- One end of a network-cord coupler's white housing. Two, one turned 180° about z, meet at y = 0 and must stay closed.
- Datum: coupler's centre, underside z = 0, port toward −y.
- RJ45 port: face y −15.8; opening 11.9 × 6.8 from z 6.8. Latch slots 6.3 wide to z 15.6, 4.06 to z 16.8. Catches end at y −13.4; plug stops at −7.0, its nose (above z 10.9) at −5.1.
- Circuit board 12.2 × 0.8, underside z 2.3, to y −9.6.
- Contact holder: 10.6 wide, to y −12.2, z 1.4 to 6.8; comb to z 8.8 from y −6.6; ribs reach x ±5.65 at y −6; lug, x 4.2–5.2, faces −y at −5.6.
- Eight contacts, 7.6 across, reach y −13.1 and push up at 26°; hold their tops at z 8.84, y −7.
- Label 9.8 × 21 on top, across the joint.
- 50 N pull on the catches.
- Hand-held; indoors, 60 °C, V-0; 600,000 a year.

The port must be true and the joint must carry 50 N, so I mould the piece in flame-retardant polycarbonate, with the mould opening along the port.

The pull acts at z 15.6. With the snap at z 9.6 and the lower rim as pivot, two barbs share 50 × 15.6 / 9.6 = 81 N. Each half has one barbed arm and, on the other side, a tab with a window, so two equal pieces lock each other. An 8° undercut draws them together under load, and 0.15 mm of play lets the barb click before the rims butt.

A groove through the port's side frees the arm and lets straight steel shape the barb.

The back wall, 1.3 mm thick, stops the plug. The arch through it has a 26° roof that holds the contacts down. Level ledges carry the board, and drafted rails meet the holder's ribs only at the end of the slide.

The label's field is sunk 0.25 mm at the joint. Slanting grooves on both sides give grip.

The part in FreeCAD (millimetres):

```python
"""Housing half."""

import FreeCAD as App
import Part
from FreeCAD import Vector
from math import cos, radians, sqrt, tan

WIDTH, HEIGHT, HALF = 15.4, 18.0, 15.8
MID = HEIGHT / 2
EDGE_R, SEAM = 0.8, 0.1
DRAFT = 0.5  # the outside narrows toward each port
LEAN = tan(radians(DRAFT))
PARTING_Y = -SEAM * cos(radians(DRAFT))  # where the seam's chamfer begins
WALL, CORNER_R = 1.2, 0.5
FIELD_W, FIELD_L, FIELD_R, FIELD_Z = 10.2, 21.4, 0.8, HEIGHT - 0.25
GRIPS, GRIP_PITCH, GRIP_W, GRIP_DEPTH, GRIP_FLANK = 6, 3.9, 1.2, 0.35, 25
GRIP_Y, GRIP_REACH, GRIP_RISE, GRIP_SHORT = 8.4, 5.5, 7.0, 0.5
PORT_W, PORT_H, FLOOR = 11.9, 6.8, 6.8
PORT_TOP = FLOOR + PORT_H
LATCH_W, LATCH_Z, LEVER_W, LEVER_Z = 6.3, 15.6, 4.06, 16.8
CATCH, CATCH_RAMP = 2.4, 0.35
SILL, SILL_LEAD = 1.2, 0.4
STOP_Y = CATCH + 6.4 - HALF  # the back wall stops the plug, with room for its latch to swing up
BACK_Y = STOP_Y + 1.3  # the rear of that wall
ARCH_W = 7.9  # the wires' way under that wall
NOSE_W, NOSE_Z = LATCH_W + 0.4, FLOOR + 4.0  # room for the plug's nose
SNAP_Z = 9.6
NOTCH_H, NOTCH_L, TAB_H, TAB_L, FLANK = 5.6, 2.2, 5.3, 1.2, 30
WINDOW_H, WINDOW_L, WINDOW_Y = 3.1, 1.4, 0.55
RELIEF_H, RELIEF_IN, RELIEF_OUT = 3.2, 5.35, 6.55  # grooves in the port's sides; one runs on and frees the arm
ARM_H, ARM_IN, ARM_OUT = 5.0, 4.15, 5.4
SNAP_PLAY = 0.15  # lets the undercut barb pass the window's lip before the rims butt
BARB_H, BARB_OUT, BARB_Y, BARB_L = 2.7, 6.4, WINDOW_Y + SNAP_PLAY, 1.35
RAMP_L = 1.2  # the barb's lead-in
HOOK = tan(radians(8))  # barb and window are undercut, so that a pull draws them together
PAD_H, PAD_IN, PAD_LEAD, PAD_LEAD_L = 3.8, 5.5, 0.4, 0.7
SPIGOT_Z, SPIGOT_H, SPIGOT_L, SPIGOT_LEAD = 12.6, 2.0, 1.5, 0.5
BOARD_T = 0.8
BOARD_Z = 2.3
PLAY = 0.2
BOARD_TOP = BOARD_Z + BOARD_T
ROOM_X, RAIL_X, RAIL_H, POCKET_X, ROOF = 6.3, 5.7, 1.3, 4.4, LEVER_Z - 0.15
WIRE = 0.45
SLOPE, KNEE_Y, KNEE_Z = 26, -12.3, 6.0  # all slopes lie in one plane


def slope_z(y):
    """The height of the slopes' centre lines."""
    return KNEE_Z + (y - KNEE_Y) * tan(radians(SLOPE))


def extruded(points, along):
    """A closed outline, extruded along a vector."""
    return Part.Face(Part.makePolygon(points + points[:1])).extrude(along)


def across(outline, x0, x1):
    """An outline of (y, z), extruded from x0 to x1."""
    return extruded([Vector(x0, y, z) for y, z in outline], Vector(x1 - x0, 0, 0))


def upright(outline, z0, z1):
    """An outline of (x, y), extruded from z0 to z1."""
    return extruded([Vector(x, y, z0) for x, y in outline], Vector(0, 0, z1 - z0))


def nearest_edge(shape, point):
    """The edge whose middle is nearest to a point."""
    return min(shape.Edges, key=lambda edge: edge.CenterOfMass.distanceToPoint(point))


def prism(x0, x1, z0, z1, y0, y1, radius=0):
    """A rectangle at y0 that narrows by the draft on the way to y1."""
    x0, x1 = sorted((x0, x1))
    inset = abs(y1 - y0) * LEAN
    a, b = (0, inset) if y0 < y1 else (inset, 0)  # insets at the lower and the upper y
    part = Part.makeWedge(
        x0 + a, min(y0, y1), z0 + a, z0 + b, x0 + b,
        x1 - a, max(y0, y1), z1 - a, z1 - b, x1 - b,
    )
    if radius:
        part = part.makeFillet(radius, [e for e in part.Edges if e.BoundBox.YLength > radius])
    return part


def beyond(origin, normal):
    """A block larger than the part, on the side of a plane that its normal points to."""
    size = 4 * HEIGHT
    block = Part.makeBox(size, size, size, Vector(-size / 2, -size / 2, 0))
    block.Placement = App.Placement(origin, App.Rotation(Vector(0, 0, 1), normal))
    return block


def at_snap(height):
    """The lower and upper z of something centred on the snap."""
    return SNAP_Z - height / 2, SNAP_Z + height / 2


def trapezoid(height, start, length):
    """The outline of tab or notch as (y, z), from the rim toward +y or -y."""
    low, high = at_snap(height)
    rise = abs(length) * tan(radians(FLANK))
    return [(start, low), (length, low + rise), (length, high - rise), (start, high)]


def grip_grooves(face):
    """One side's grooves about the middle of their field; those that point at the snap are shorter."""
    wide = GRIP_W / 2
    narrow = wide - GRIP_DEPTH * tan(radians(GRIP_FLANK))
    section = [(-wide, 0), (wide, 0), (narrow, GRIP_DEPTH), (-narrow, GRIP_DEPTH)]
    grooves = []
    for k in range(GRIPS):
        shift = (k - (GRIPS - 1) / 2) * GRIP_PITCH
        reach = GRIP_REACH - GRIP_SHORT * (k in (1, GRIPS - 2))
        start, end = max(-reach, -GRIP_RISE - shift), min(reach, GRIP_RISE - shift)
        middle = Vector((start + end) / 2, (start + end) / 2 + shift, 0)
        length = (end - start) * sqrt(2)
        groove = extruded([Vector(x, -length / 2, z) for x, z in section], Vector(0, length, 0))
        tip = Part.makeCone(wide, narrow, GRIP_DEPTH, Vector(0, length / 2, 0), Vector(0, 0, 1), 180)
        groove = groove.fuse([tip, tip.rotated(Vector(0, 0, 0), Vector(0, 0, 1), 180)]).removeSplitter()
        groove.Placement = face.multiply(App.Placement(middle, App.Rotation(Vector(0, 0, 1), -45)))
        grooves.append(groove)
    return grooves


def port_room():
    """All that is hollowed from the face: the plug's room, the two steps of the latch notch and the side grooves."""
    flare = (HALF + STOP_Y) / 2 * LEAN  # the standard's sizes at half depth, but 0.5 degrees of draft for its 0.25
    room = prism(-PORT_W / 2 - flare, PORT_W / 2 + flare, FLOOR, PORT_TOP + flare, -HALF, STOP_Y)
    for width, top in (LATCH_W, LATCH_Z), (LEVER_W, LEVER_Z):
        outline = [(-HALF, MID), (CATCH - HALF, MID), (CATCH - HALF, top - CATCH_RAMP), (-HALF, top)]
        room = room.fuse(across(outline, -width / 2, width / 2))
    room = room.fuse(prism(RELIEF_IN, RELIEF_OUT, *at_snap(RELIEF_H), -HALF, STOP_Y))
    before_barb = beyond(Vector(-BARB_OUT, BARB_Y, 0), Vector(HOOK, -1, 0))
    relief = prism(-RELIEF_IN, -RELIEF_OUT, *at_snap(RELIEF_H), -HALF, BARB_Y + BARB_L)
    return room.fuse(relief.common(before_barb)).removeSplitter()


def window_room():
    """The window behind the tab; its face toward the rim is undercut like the barb."""
    back, lip = -WINDOW_Y - WINDOW_L, -WINDOW_Y - (BARB_OUT - PAD_IN) * HOOK
    outline = [(PAD_IN, back), (WIDTH, back), (WIDTH, -WINDOW_Y), (BARB_OUT, -WINDOW_Y), (PAD_IN, lip)]
    return upright(outline, *at_snap(WINDOW_H))


half = prism(-WIDTH / 2, WIDTH / 2, 0, HEIGHT, 0, -HALF)
half = half.makeFillet(EDGE_R, [e for e in half.Edges if e.CenterOfMass.y < -SEAM])
half = half.makeChamfer(SEAM, [e for e in half.Edges if e.CenterOfMass.y > -SEAM / 2])

# Rooms, hollowed from the rim
deep, flare = SILL - HALF, (HALF - SILL) * LEAN
for room in [
    (-RAIL_X, RAIL_X, WALL, FLOOR, 0, deep, CORNER_R),  # tails and holder
    (-ROOM_X, ROOM_X, BOARD_TOP + RAIL_H, FLOOR + PLAY / 2 + flare, 0, deep),  # over the rails
    (-ROOM_X, ROOM_X, FLOOR - WALL, ROOF, 0, BACK_Y, CORNER_R),  # behind the back wall
    (-NOSE_W / 2, NOSE_W / 2, NOSE_Z, ROOF, 0, CATCH - HALF),  # the plug's nose and latch; it leaves the two catches
    *[(side * POCKET_X, side * ROOM_X, PORT_TOP + WALL, ROOF, 0, deep, CORNER_R) for side in (-1, 1)],  # cored corners
]:
    half = half.cut(prism(*room))

# The board's grooves; their ledges are level, so that the board can't sag under the plugs
grooves = prism(-ROOM_X, ROOM_X, WALL, BOARD_TOP + PLAY + flare, 0, deep)
half = half.cut(grooves.common(beyond(Vector(0, 0, BOARD_Z), Vector(0, 0, 1))))

# The wires' tips press on the sloping roof of this arch
roof = [(y, slope_z(y) + WIRE / 2 / cos(radians(SLOPE))) for y in (BACK_Y, STOP_Y)]
half = half.cut(across([(STOP_Y, FLOOR), (BACK_Y, FLOOR), *roof], -ARCH_W / 2, ARCH_W / 2))
half = half.removeSplitter()

# Notch, and the snap arm behind it
half = half.cut(across(trapezoid(NOTCH_H, 0, -NOTCH_L), 0, -WIDTH))
tip = BARB_Y + BARB_L
for outside, height in (ARM_OUT, ARM_H), (BARB_OUT, BARB_H):
    half = half.fuse(prism(-outside, -ARM_IN, *at_snap(height), BACK_Y, tip)).removeSplitter()
ramp = [(-BARB_OUT, tip - RAMP_L), (-ARM_OUT, tip), (-BARB_OUT, tip)]
half = half.cut(upright(ramp, 0, HEIGHT))

# Tab, flush with the side, its pad and its window
in_wall = ROOM_X + WALL / 2
tab = across(trapezoid(TAB_H, PARTING_Y, TAB_L), ROOM_X, WIDTH / 2 + PARTING_Y * LEAN)
half = half.fuse(tab).removeSplitter()
half = half.fuse(prism(PAD_IN, in_wall, *at_snap(PAD_H), BACK_Y, TAB_L)).removeSplitter()
lead = [(PAD_IN, TAB_L - PAD_LEAD_L), (PAD_IN + PAD_LEAD, TAB_L), (PAD_IN, TAB_L)]
half = half.cut(upright(lead, 0, HEIGHT))
half = half.cut(window_room())

# Two spigots enter the other half: one along its side keeps both barbs in their windows, one under its roof keeps the seam level
for side, top, end in (in_wall, ROOF + WALL / 2, 0), (ROOM_X, ROOF, SPIGOT_L):
    half = half.fuse(prism(ROOM_X - WALL, side, SPIGOT_Z, SPIGOT_Z + SPIGOT_H, BACK_Y, end)).removeSplitter()
    half = half.fuse(prism(NOSE_W / 2, POCKET_X, ROOF - WALL, top, BACK_Y, end)).removeSplitter()
for x, z in (ROOM_X, SPIGOT_Z + SPIGOT_H / 2), ((NOSE_W / 2 + POCKET_X) / 2, ROOF):
    half = half.makeChamfer(SPIGOT_LEAD, [nearest_edge(half, Vector(x, SPIGOT_L, z))])

# Port, with a lead-in on its sill
half = half.cut(port_room()).removeSplitter()
half = half.makeChamfer(SILL_LEAD, [nearest_edge(half, Vector(0, -HALF, FLOOR))])

# Grip grooves, sunk square to the drafted sides
for side in -1, 1:
    face = App.Placement(
        Vector(side * (WIDTH / 2 - GRIP_Y * LEAN), -GRIP_Y, MID),
        App.Rotation(Vector(-LEAN, -side, 0), Vector(0, 0, 1), Vector(-side, LEAN, 0), "ZXY"),
    )
    half = half.cut(grip_grooves(face))

# Half of the label's field
field = Part.makeBox(FIELD_W, FIELD_L, WALL, Vector(-FIELD_W / 2, -FIELD_L / 2, FIELD_Z))
field = field.makeFillet(FIELD_R, [e for e in field.Edges if e.BoundBox.ZLength > WALL / 2])
half = half.cut(field)

result = half.removeSplitter()
Part.show(result)
```
